- The outer arm of a palletizing robot. Datum: its drive axis and the robot's middle plane (z = 0).
- Drive: a gear case on the face z = 150, with a 284 spigot 50 long and 24 M12 screws on a 304 circle.
- Wrist: a 65 mm pin along z, 1,470 ahead, clamped over z = ±59. The wrist's ears stand on both sides, from z = ±68 outward.
- The lower arm's head, 78 in radius and centred 270 below the axis, reaches out to z = 122. The arm swings past it, from 15° above level to 110° below.
- End stops: a fixed 50 mm post stands 224 straight above the axis, to z = 150, on a boss that ends at z = 84. The arm meets it through pads 35 thick; blows of 150 kN.
- Load at the wrist: 2.4 kN downward and about 4.6 kN along the arm; drive peaks of 12,250 N m.
- A 25 mm cable bundle runs through it.
- Every kilogram loads two drives.
- 400 a year, indoors.

Mass counts twice here, so the arm is a hollow box in aluminium A356, sand-cast round a core with walls of 12. It starts beside the lower arm's head and runs slantwise to the middle plane at the wrist, which lets it swing down past the head.

Oval windows support the core in the mould. Later they let a hand in to clip the cables, which enter and leave through two 44 mm holes.

The drive end is a ring round the gear case, with its face and spigot bore machined together. Between the stops this ring is about 30 thick, and two noses for the pads grow out of it with root fillets of 12. Casting them on saves bolted stops, but it is the weak point: at 150 kN their roots reach an estimated 230 MPa. Sand-cast A356, aged to T6, yields at about 165 and breaks at about 235, so the roots yield from about 108 kN and may crack at 150: as drawn, the noses miss the blows of 150 kN. They do bear the drive's own push, 55 kN. The roots must become about 1.4 times as strong, by more thickness where the lower arm's head leaves room, or the arm needs an alloy that yields well above 230. The changed noses then need a test at 150 kN.

CAD program (CadQuery, mm):

```python
"""Upper arm, from its drive axis: x to the rear, y up, z along the axis toward the near side."""

import math
import cadquery as cq


def polar(radius, angle, about=(0, 0)):
    return about[0] + radius * math.cos(math.radians(angle)), about[1] + radius * math.sin(math.radians(angle))


ELBOW_STEP = 270
UPPER_ARM = 1470
RISE_RANGE = (15, -110)
DRAFT = 1.5
SMALL_BLEND = 5
STOCK = 3  # on every face and bore that is machined
LEAD = 1  # lead-in chamfer of seats
TOOLING_HOLE = 6.8  # holds a casting down for milling
GAUGE_HOLE = (8, 8)  # one on each side of a joint: the two pins of the zeroing gauge go in when the axis is at zero
GAUGE_ANGLES = {1: 90, 2: 80, 3: 165, 4: 78.75}
PORT_D = 10
PORT_PITCH = 1
PORT_THREAD = 10
PIN_D = 65
LUG_R, LUG_HALF, LUG_FACE_D = 72, 59, 92
EAR_R = 78
WEB = 45  # from the motor's face to the carrier's
CASE_D, CASE_SPIGOT_D, CASE_CIRCLE, CASE_SCREWS = 325, 284, 304, 24
CASE_BACK = 70
CASE_END = 120
CASE_FLOOR = 143
PILOT_PLAY = 0.25  # in the arms' seats for the cases; the carriers' seats, which centre the input gears, have none
OVERRUN, SQUEEZE = 1, 0.6  # axes 2 and 3 meet their pads so many degrees past each end, which leaves the links room for the squeeze
PAD = (35, 46, 32)
DOG_D = 50
DOG_3_AT = 224
DOG_3_ANGLE = 90
MOTOR_3_FACE = 35
HUB_START, HUB_R, HUB_STOP_R, UPPER_WALL, PARTING_RISE = 88, 187, 197, 12, 7.4
NOSE_TIP, NOSE_ROOT_R, BUTTRESS_START, NOSE_SLOPE = 244, 12, 126, [(280, 136), (146, 222)]  # the stops' noses: reach, fillet under the face, the buttress's far face, and the cone (r, z) on which they run into the arm
NOSE_BACKS = [(220, 38), (230, 17)]  # the round at the back of the upper and the lower nose: its reach, and how far behind the face; the lower one passes the lower arm's ear at full reach
KEEL = (9, 10, -1330, -30)  # the bead along the arm's lower edge: height, width, and where it starts and ends
UPPER_WINDOWS = [((-720, 70), 150, 72, 0), ((-244, 100), 196, 104, -6)]  # middle, length, height, slope
CORE_WINDOW = ((-470, 78), 150, 76, 0)  # on the far side
BUSHES, BUSH_D = [(-212, 166, 146), (-1200, 30, -50.4)], 44  # where the harness enters and leaves the far side
UPPER_BOSSES = [(-1205, 28, 104), (-590, 108, 250)]  # x, y and the height of their faces
HUB_PORTS, HUB_FACE = [(0, -86), (36, -102)], 313  # grease outlets of reducer 3
FEED_PAD, FEED_PAD_FOOT = [HUB_PORTS[0], polar(200, -76), polar(200, -56), HUB_PORTS[1]], 190  # in the hollow: it holds the outlets, and leads the melt down to the reducer's ring
HUB_PAD, LIFTING_BOSS, TOP_BOSS = (116, -84, 309), (52, 152, 313), (942, 184, 112)
EAR_RELIEF, NECK_BOSS = (320, 63), (-1346, 15)  # the flat that clears the wrist's ears, and the boss in it
PITCH = {3: 0.5, 4: 0.7, 5: 0.8, 6: 1, 8: 1.25, 10: 1.5, 12: 1.75, 16: 2, 20: 2.5, 24: 3}
TAP_DRILL = {4: 3.3, 5: 4.2, 6: 5, 8: 6.8, 10: 8.5, 12: 10.2, 16: 14, 20: 17.5, 24: 21}
UP, DOWN = cq.Vector(0, 0, 1), cq.Vector(0, 0, -1)


def ring(diameter, count, start=0, about=(0, 0)):
    return [polar(diameter / 2, start + 360 * k / count, about) for k in range(count)]


def shifted(point, by, turn=0):
    """point + by, with by first turned."""
    return polar(math.hypot(*by), math.degrees(math.atan2(by[1], by[0])) + turn, point)


def belt(circles, inset=0):
    """The outline of a belt that runs anticlockwise round circles (x, y, r); a negative r is a hollow."""
    wheels = [(cq.Vector(x, y, 0), r - inset) for x, y, r in circles]
    if len(wheels) == 1:
        return cq.Wire.makeCircle(wheels[0][1], wheels[0][0], UP)
    normals = []
    for (a, ra), (b, rb) in zip(wheels, wheels[1:] + wheels[:1]):
        along, lean = (b - a).normalized(), (ra - rb) / (b - a).Length
        normals.append(along * lean + cq.Vector(along.y, -along.x, 0) * math.sqrt(1 - lean * lean))
    edges = []
    for k, (centre, r) in enumerate(wheels):
        before, after, (next_centre, next_r) = normals[k - 1], normals[k], wheels[(k + 1) % len(wheels)]
        turn = math.copysign(math.degrees(math.atan2(before.cross(after).z, before.dot(after))) * math.copysign(1, r) % 360, r)
        middle = polar(r, math.degrees(math.atan2(before.y, before.x)) + turn / 2, (centre.x, centre.y))
        edges.append(cq.Edge.makeThreePointArc(centre + before * r, cq.Vector(*middle, 0), centre + after * r))
        edges.append(cq.Edge.makeLine(centre + after * r, next_centre + after * next_r))
    return cq.Wire.assembleEdges(edges)


def oval(at, length, width, angle=0):
    return [(*polar(way * (length - width) / 2, angle, at), width / 2) for way in (1, -1)]


def block(x0, x1, y0, y1, r):
    return [(x1 - r, y1 - r, r), (x0 + r, y1 - r, r), (x0 + r, y0 + r, r), (x1 - r, y0 + r, r)]


def slab(circles, wide, *narrow, edge=0, draft=DRAFT, on=cq.Plane.XY()):
    """A belt's outline at height wide, drawn in by the draft toward each height in narrow, where the edge is rounded."""
    slope = math.tan(math.radians(draft))
    outlines = [belt(circles, slope * abs(z - wide)).moved(cq.Location(cq.Vector(0, 0, z))) for z in sorted((wide, *narrow))]
    body = cq.Workplane(obj=cq.Solid.makeLoft(outlines, True))
    if edge:
        body = body.edges().filter(lambda e: any(abs(e.Center().z - z) < 0.01 for z in narrow)).fillet(edge)
    return body.val().moved(cq.Location(on))


def turned(profile, rounds=(), on=cq.Plane.XY()):
    """A solid of revolution from its half section (r, z); rounds: (index of a corner, radius)."""
    section = cq.Sketch().polygon([*profile, profile[0]])
    for k, radius in rounds:
        section = section.vertices(cq.selectors.NearestToPointSelector((*profile[k], 0))).fillet(radius).reset()
    body = cq.Workplane("XZ").placeSketch(section).revolve(360, (0, 0, 0), (0, 1, 0))
    return body.val().moved(cq.Location(on))


def blended(body, boss, radius=SMALL_BLEND):
    """The body with a boss on it, and a fillet round the boss's foot."""
    joined = body.union(boss)
    old = cq.Compound.makeCompound([*body.val().Edges(), *boss.Edges()])
    foot = joined.edges().filter(lambda e: cq.Vertex.makeVertex(*e.positionAt(0.5).toTuple()).distance(old) > 0.01)
    return foot.fillet(radius)


def eased(rows, count):
    """Rows at even steps along a smooth curve through the given ones, which never overshoots them."""
    steps = [math.hypot(b[0] - a[0], max(abs(v - u) for u, v in zip(a[1:], b[1:]))) for a, b in zip(rows, rows[1:])]
    rates = [[(v - u) / h for u, v in zip(a, b)] for a, b, h in zip(rows, rows[1:], steps)]
    slopes = [rates[0], *([2 * p * q / (p + q) if p * q > 0 else 0 for p, q in zip(a, b)] for a, b in zip(rates, rates[1:])), rates[-1]]
    out = []
    for i in range(count):
        s, k = i * sum(steps) / (count - 1), 0
        while k < len(steps) - 1 and s > steps[k]:
            s, k = s - steps[k], k + 1
        t, h = s / steps[k], steps[k]
        out.append([(1 + 2 * t) * (1 - t) ** 2 * a + t * (1 - t) ** 2 * h * p + t * t * (3 - 2 * t) * b + t * t * (t - 1) * h * q
                    for a, b, p, q in zip(rows[k], rows[k + 1], slopes[k], slopes[k + 1])])
    return out


def seat(at, way, d, depth, fit=False):
    """The cutter of a seat, from its floor."""
    r = d / 2
    mouth = [(r, depth - LEAD), (r + LEAD, depth), (0, depth)] if fit else [(r, depth), (0, depth)]
    return turned([(0, 0), (r, 0), *mouth], on=cq.Plane(origin=at, normal=way))


def hole(at, way, d, depth, tap=0, thread=0):
    """The cutter of a drilled hole, from its mouth."""
    r = d / 2
    mouth = [(tap / 2, -2), (tap / 2, thread), (r, thread)] if tap else [(r, -2)]
    return turned([(0, -2), *mouth, (r, depth), (0, depth + r * math.tan(math.radians(31)))], on=cq.Plane(origin=at, normal=way))


def tapped(at, way, size, length):
    return hole(at, way, TAP_DRILL[size], length + 3 * PITCH[size], size, length)


def tapped_through(at, way, size, length):
    return hole(at, way, TAP_DRILL[size], length + 4 * PITCH[size], size, length + 2 * PITCH[size])


def gauge_hole(radius, angle, z):
    """Square to a round wall."""
    return hole((*polar(radius, angle), z), (*polar(-1, angle), 0), *GAUGE_HOLE)


def plug_port(mouth, depth):
    """Drilled down from a face; only its mouth is tapped, for a taper plug."""
    return hole(mouth, DOWN, PORT_D - PORT_PITCH, depth, PORT_D, PORT_THREAD)


def carried(features, frame):
    """Seats or holes that are given in a plane's coordinates, in those of the piece."""
    return [f.moved(cq.Location(frame)) for f in features]


def lug_seats(x, y):
    """Spacer faces and the pin's bore."""
    return [s for way in (1, -1) for s in (seat((x, y, way * LUG_HALF), UP * way, LUG_FACE_D, STOCK + 1), seat((x, y, 0), UP * way, PIN_D, LUG_HALF, True))]


def case_seats():
    """An arm's seat for the reducer case, from the motor's face."""
    return [seat((0, 0, -WEB - CASE_BACK), UP, CASE_D + 5, STOCK + 1), seat((0, 0, -WEB - CASE_END - 3), UP, CASE_SPIGOT_D + PILOT_PLAY, CASE_END + 3 - CASE_BACK, True)]


def case_holes():
    return [tapped((*p, -WEB - CASE_BACK), DOWN, 12, 28) for p in ring(CASE_CIRCLE, CASE_SCREWS)]


def case_room(on, mouth):
    """The cored room for a reducer in an arm, from the motor's face."""
    back, bore, skirt = -WEB - CASE_BACK + STOCK, CASE_SPIGOT_D / 2 - STOCK, CASE_D / 2 + 3
    floor = -WEB - CASE_FLOOR - 5
    return turned([(0, floor), (bore - 1.5, floor), (bore, back), (skirt, back), (skirt + (mouth - back) * math.tan(math.radians(DRAFT)), mouth), (0, mouth)], [(1, 4)], on)


def cored(x, y, d, z0, z1):
    """A cored hole that is machined to d."""
    return cq.Solid.makeCylinder(d / 2 - STOCK, z1 - z0, cq.Vector(x, y, z0), UP)


UPPER_JOINT = cq.Plane((0, 0, MOTOR_3_FACE), (1, 0, 0), (0, 0, -1))
WRIST_END = (-UPPER_ARM, 0)
UPPER_PARTING = cq.Plane((*WRIST_END, 0), (*polar(1, 0)[:0], math.cos(math.radians(PARTING_RISE)), 0, math.sin(math.radians(PARTING_RISE))),
                         (-math.sin(math.radians(PARTING_RISE)), 0, math.cos(math.radians(PARTING_RISE))))
UPPER_POST = cq.Plane((-700, 53, 92), (0, 1, 0), (0, 0, 1))  # for the clip behind the front window
NOSES = [(DOG_3_ANGLE + end + s * OVERRUN, s) for end, s in zip(RISE_RANGE, (1, -1))]
UPPER_ROWS = [(-1450, -57, 57, -62, 64, -58, 60),
              (-1400, -57, 57, -58, 70, -54, 66),
              (-1350, -57, 60, -54, 76, -50, 72),
              (-1250, -52, 90, -42, 92, -38, 86),
              (-1050, -26, 140, -26, 118, -16, 110),
              (-820, 32, 196, -18, 144, -10, 134),
              (-560, 99, 252, -22, 172, -4, 160),
              (-340, 133, 292, -36, 198, -2, 188),
              (-210, 149, 306, -64, 212, -12, 204),
              (-120, 156, 310, -150, 218, -42, 212),
              (-30, 164, 310, -194, 214, -112, 206),
              (60, 168, 308, -188, 194, -152, 178),
              (130, 170, 298, -148, 150, -128, 128),
              (172, 172, 276, -96, 96, -76, 76),
              (192, 180, 250, -42, 42, -32, 32)]


def upper_parting(x, far, near, radius):
    return min(max((x + UPPER_ARM) * math.tan(math.radians(PARTING_RISE)), far + radius + 3), near - radius - 3)


def upper_section(x, far, near, bottom, top, near_bottom, near_top, radius):
    """Highest at the parting, with draft to both faces."""
    parting = upper_parting(x, far, near, radius)
    lean = (parting - far) * math.tan(math.radians(3))
    points = [(bottom, parting), (bottom + lean, far), (top - lean, far), (top, parting), (near_top, near), (near_bottom, near)]
    face = cq.Face.makeFromWires(cq.Wire.makePolygon([cq.Vector(x, y, z) for y, z in points], close=True))
    return face.fillet2D(radius, [v for v in face.Vertices() if abs(v.Z - parting) > 1e-3]).outerWire()


def upper_window(window, z0, z1):
    at, length, height, slope = window
    return slab(oval(at, length, height, slope), z0, z1)


def keel_section(x, far, near, bottom, *_):
    z, (height, width) = upper_parting(x, far, near, 14), KEEL[:2]
    points = [(-height, -width / 3), (-height, width / 3), (height, width * 2 / 3), (height, -width * 2 / 3)]
    return cq.Wire.makePolygon([cq.Vector(x, bottom + y, z + half) for y, half in points], close=True)


def on_nose(k, reach, behind, r):
    """A circle of the hub's outline, so far out and so far behind the face of the upper (0) or lower (1) nose."""
    turn, s = NOSES[k]
    return (*shifted((0, 0), (reach, s * (DOG_D / 2 + PAD[0] + behind)), turn), r)


def upper_hub():
    """A ring round the reducer, thickest between the noses. Each nose grows out of it from a fillet, and its back curves round the lower arm's head, where that stands with the pad squeezed.
    Beyond the head the upper nose runs into the arm, and the lower one has a buttress."""
    root = math.sqrt((HUB_STOP_R + NOSE_ROOT_R + 0.1) ** 2 - (DOG_D / 2 + PAD[0] - NOSE_ROOT_R) ** 2)
    beyond = OVERRUN + math.degrees(SQUEEZE * PAD[0] / DOG_3_AT)
    upper, lower = ([on_nose(k, root, -NOSE_ROOT_R, -NOSE_ROOT_R), on_nose(k, NOSE_TIP - 4, 4, 4), on_nose(k, *NOSE_BACKS[k], 10),
                     (*polar(ELBOW_STEP, RISE_RANGE[1 - k] + way * beyond - 90), -EAR_R - 1)] for k, way in enumerate((-1, 1)))
    outline = [(0, 0, HUB_STOP_R), *upper, (0, 0, HUB_R), *lower[::-1]]
    buttress = [on_nose(1, NOSE_TIP - 22, 24, 12), on_nose(1, 150, 20, 10), (*polar(HUB_R - 14, -108), 10), on_nose(1, NOSE_TIP - 62, 46, 40)]
    return (
        cq.Workplane(obj=slab(outline, NOSE_SLOPE[1][1], HUB_START, edge=3, draft=0))
        .union(slab(buttress, NOSE_SLOPE[1][1], BUTTRESS_START, edge=3, draft=0))
        .intersect(cq.Workplane(obj=turned([(0, 0), (NOSE_SLOPE[0][0], 0), *NOSE_SLOPE, (0, NOSE_SLOPE[1][1])])))
    )


def upper_arm_body():
    rows = eased(UPPER_ROWS, 40)
    body = cq.Workplane(obj=cq.Solid.makeLoft([upper_section(*row, 14) for row in rows]))
    body = body.union(slab([(*WRIST_END, LUG_R)], 0, -LUG_HALF - STOCK, LUG_HALF + STOCK, edge=6))
    for x, y, z in UPPER_BOSSES:
        body = blended(body, slab(oval((x, y), 66, 40, 90), z - 14, z, edge=3, draft=12))
    body = blended(body, slab([(*p, 22) for p in HUB_PORTS], HUB_FACE - 20, HUB_FACE, edge=3, draft=12))
    for (x, y, z), r, stock in ((HUB_PAD, 42, STOCK), (LIFTING_BOSS, 24, 0)):
        body = blended(body, slab([(x, y, r)], z - 24, z + stock, edge=3, draft=12))
    return (
        body.union(slab([(*NECK_BOSS, 17)], EAR_RELIEF[1] - 12, EAR_RELIEF[1] + STOCK, draft=12))
        .union(slab(block(TOP_BOSS[0] - 24, TOP_BOSS[0] + 24, TOP_BOSS[1] - 36, TOP_BOSS[1], 8), 0, TOP_BOSS[2], edge=6, on=UPPER_PARTING))
        .union(upper_hub())
        .union(cq.Solid.makeLoft([keel_section(*row) for row in rows if KEEL[2] < row[0] < KEEL[3]]))
    )


def upper_arm_room():
    w = UPPER_WALL
    rows = [(x, far + w, near - w, bottom + w, top - w, low + w, high - w) for x, far, near, bottom, top, low, high in UPPER_ROWS[1:9]]
    rows += [(-130, 170, 298, -95, 205, -22, 199), (-30, 200, 298, -160, 200, -96, 192), (60, 206, 296, -160, 176, -134, 160), (125, 208, 285, -125, 125, -108, 106), (158, 210, 268, -80, 80, -66, 66)]
    return (
        cq.Workplane(obj=cq.Solid.makeLoft([upper_section(*row, 9) for row in eased(rows, 26)]))
        .cut(turned([(0, 80), (172, 80), (168, 208), (154, 244), (0, 244)], [(2, 20), (3, 20)]))
        .cut(slab([(*p, 17) for p in FEED_PAD], FEED_PAD_FOOT, HUB_FACE))
        .cut(slab([(*LIFTING_BOSS[:2], 18)], HUB_FACE, HUB_FACE - 36, edge=4))
        .cut(slab([(0, 0, 17)], -40, 0, edge=3, on=UPPER_POST))
        .cut(slab([(*WRIST_END, EAR_RELIEF[0] / 2 + 14)], 100, EAR_RELIEF[1] - w))
    )


def upper_arm_windows():
    return [upper_window(UPPER_WINDOWS[0], 260, 170), upper_window(UPPER_WINDOWS[1], 330, 262), upper_window(CORE_WINDOW, 50, 160),
            *[slab([(x, y, BUSH_D / 2)], z - 10, z + 40, draft=1) for x, y, z in BUSHES]]


def upper_arm_casting():
    casting = upper_arm_body().cut(upper_arm_room())
    for core in (*upper_arm_windows(), case_room(UPPER_JOINT, MOTOR_3_FACE - HUB_START), cored(*WRIST_END, PIN_D, -80, 80)):
        casting = casting.cut(core)
    return casting


UPPER_ARM_SEATS = [*carried(case_seats(), UPPER_JOINT), *lug_seats(*WRIST_END), seat(HUB_PAD, UP, 80, STOCK + 1), seat((*WRIST_END, EAR_RELIEF[1]), UP, EAR_RELIEF[0], 10)]
UPPER_ARM_HOLES = [*carried(case_holes(), UPPER_JOINT), *[plug_port((*p, HUB_FACE), 14) for p in HUB_PORTS],
                   *[tapped((*p, HUB_PAD[2]), DOWN, 6, 9) for p in (HUB_PAD[:2], *ring(44, 4, 20, HUB_PAD))], tapped_through((*NECK_BOSS, EAR_RELIEF[1]), DOWN, 10, UPPER_WALL + 4),
                   tapped(UPPER_POST.origin, DOWN, 8, 15),
                   tapped(LIFTING_BOSS, DOWN, 12, 22), *carried([tapped_through((TOP_BOSS[0], TOP_BOSS[1] - 2, 76), (0, -1, 0), 12, 30)], UPPER_PARTING),  # for eyebolts
                   gauge_hole(HUB_R, GAUGE_ANGLES[3], 125)]
UPPER_ARM_CLAMPS = [*[hole((*p, HUB_FACE), DOWN, TAP_DRILL[10], 88) for p in HUB_PORTS],
                    *[hole(at, DOWN, TOOLING_HOLE, 30) for at in UPPER_BOSSES], hole((*UPPER_BOSSES[1][:2], 82), UP, TOOLING_HOLE, 30)]

piece = upper_arm_casting().val()
for features in (UPPER_ARM_SEATS, UPPER_ARM_HOLES + UPPER_ARM_CLAMPS):
    piece = piece.cut(*features).clean()

result = cq.Workplane(obj=piece)
```
